This cover closes the top, back and ends of an AGV motor controller, 400 a year, in a dusty but dry bay. From the heat sink's left front foot the sink is 160 mm long, 24 mm deep and 70 mm high, the floor plate ends at y 116, and M3 holes in the sink's ribs face outward 3.21 mm inside both ends, at y 29, heights 6 and 62.5. Through the top must pass a display of 16 x 60.4 mm at (23, 74), four 3.5 mm keys at x 37, y 50 to 98, a 16 x 16.5 socket at (62, 87), terminals of 62 x 16 at (116.5, 54), plugs of 72.2 x 12.3 at (108.5, 90) and a 3 mm spindle at (150, 88).

Three sides and a top make a simple folded box, so I laser cut 1.21 mm DC01 sheet and bend it three times. At 400 a year that needs no press tool. The inside bend radius equals the sheet's thickness. The two rear corners are not welded and keep an open slot of about 1.7 mm, where some dust can enter.

The heat sink forms the front; the cover starts 0.3 mm behind it. The end walls lie 1.7 mm inside the sink's ends, over the ribs, and take two M3 screws each. They stand 154.18 mm apart inside, 0.6 mm more than the 153.58 mm over the ribs. At exactly that length, 0.08 mm of powder on each wall would make the cover about 0.16 mm too tight. With the powder on, 0.22 mm is left at each end for a bending tolerance of about 0.2 mm, and the screws draw the walls in. All walls stop 0.5 mm above the floor plate. A gap of 0.1 mm would be less than the 0.28 mm that powder and bending tolerance take up, so the walls could land on the plate and push the screw holes out of line. Some dust can enter under them too.

The windows give 0.5 mm on every side, enough for board and bending tolerances without wide gaps for dust. Keys and spindle get 4.5 mm holes. Between the socket's and the plugs' windows only a 1.4 mm strip remains. It carries nothing, but it needs care in handling. The cover is tumbled to take off the burrs, then powder coated.

CAD program (CadQuery, mm):

```python
"""Driver cover."""

import math

import cadquery as cq

CLEARANCE = {3: 3.4, 4: 4.5, 5: 5.5, 6: 6.6, 8: 9}
SINK_L = 160
SINK_H = 70
SINK_DEPTH = 24
DRIVER_DEPTH = 116
SHEET_T, BEND_R, COVER_INSET, SEAM = 1.21, 1.21, 1.7, 0.3  # the inset leaves 0.3 between each end wall and the ribs, for powder and bending
CASE_SCREW_Y, CASE_SCREW_Z = 29, (6, 62.5)
DIGITS_X = 23
DISPLAY_Y = 74
DIGITS_W = 16
DIGITS_L = 30.2
KEY_X = 37
KEY_PITCH = 16
KEY_HOLE_D = 4.5
JACK_AT = (62, 87)
JACK_W = 16
JACK_L = 16.5
SIGNAL_PITCH, SIGNAL_Y, SIGNAL_PLUG_X, HALL_PLUG_X = 3.81, 90, 96, 132.5
PLUG_W = 12.3
BARRIER_AT = (116.5, 54)
BARRIER_PITCH = 10
BARRIER_W = 16
KNOB_AT = (150, 88)
WINDOW_PLAY = 0.5
KEYS_AT = [(KEY_X, DISPLAY_Y + (k - 1.5) * KEY_PITCH) for k in range(4)]


def row(count, pitch):
    return [(k - (count - 1) / 2) * pitch for k in range(count)]


BARRIER_PINS = [(x, 0) for x in row(6, BARRIER_PITCH)]
SIGNAL_PINS, HALL_HEADER_PINS = ([(x, 0) for x in row(ways, SIGNAL_PITCH)] for ways in (12, 6))
BARRIER_L = len(BARRIER_PINS) * BARRIER_PITCH + 2


def header_l(pins):
    return len(pins) * SIGNAL_PITCH + 1.4


COVER_X0, COVER_X1, COVER_FRONT = COVER_INSET, SINK_L - COVER_INSET, SINK_DEPTH + SEAM
BEND_OUT, COVER_FOOT = BEND_R + SHEET_T, 0.5  # height of the walls' lower edge above the floor plate, clear of it when coated
SIGNAL_WINDOW = (SIGNAL_PLUG_X - header_l(SIGNAL_PINS) / 2, HALL_PLUG_X + header_l(HALL_HEADER_PINS) / 2)
WINDOWS = [(x, y, width + 2 * WINDOW_PLAY, height + 2 * WINDOW_PLAY) for x, y, width, height in (
    (DIGITS_X, DISPLAY_Y, DIGITS_W, 2 * DIGITS_L), (*JACK_AT, JACK_W, JACK_L), (*BARRIER_AT, BARRIER_L, BARRIER_W),
    (sum(SIGNAL_WINDOW) / 2, SIGNAL_Y, SIGNAL_WINDOW[1] - SIGNAL_WINDOW[0], PLUG_W))]


def bend_section(workplane, edge, way):
    """A bend and the wall that hangs from it; edge is the wall's outside, and way points out of the case."""
    x, z = edge - way * BEND_OUT, SINK_H - BEND_OUT  # centre of the bend
    diagonal = math.sqrt(0.5)
    return (
        workplane.moveTo(edge, COVER_FOOT)
        .lineTo(edge, z)
        .threePointArc((x + way * BEND_OUT * diagonal, z + BEND_OUT * diagonal), (x, SINK_H))
        .lineTo(x, z + BEND_R)
        .threePointArc((x + way * BEND_R * diagonal, z + BEND_R * diagonal), (x + way * BEND_R, z))
        .lineTo(x + way * BEND_R, COVER_FOOT)
        .close()
    )


top_l, top_w = COVER_X1 - COVER_X0 - 2 * BEND_OUT, DRIVER_DEPTH - BEND_OUT - COVER_FRONT
cover = (
    cq.Workplane("XY", origin=(COVER_X0 + BEND_OUT, COVER_FRONT, SINK_H))
    .rect(top_l, top_w, centered=False)
    .extrude(-SHEET_T)
)
for x, y, width, height in WINDOWS:
    cover = cover.cut(
        cq.Workplane("XY", origin=(x, y, SINK_H))
        .rect(width, height)
        .extrude(-SHEET_T)
        .edges("|Z")
        .fillet(WINDOW_PLAY)
    )
cover = cover.cut(
    cq.Workplane("XY", origin=(0, 0, SINK_H))
    .pushPoints([*KEYS_AT, KNOB_AT])
    .circle(KEY_HOLE_D / 2)
    .extrude(-SHEET_T)
)
for edge, way in ((COVER_X0, -1), (COVER_X1, 1)):
    cover = cover.union(bend_section(cq.Workplane("XZ", origin=(0, COVER_FRONT, 0)), edge, way).extrude(-top_w))
cover = cover.union(
    bend_section(cq.Workplane("YZ", origin=(COVER_X0 + BEND_OUT, 0, 0)), DRIVER_DEPTH, 1).extrude(top_l)
)
cover = cover.cut(
    cq.Workplane("YZ")
    .pushPoints([(CASE_SCREW_Y, z) for z in CASE_SCREW_Z])
    .circle(CLEARANCE[3] / 2)
    .extrude(SINK_L)
)

result = cover
```
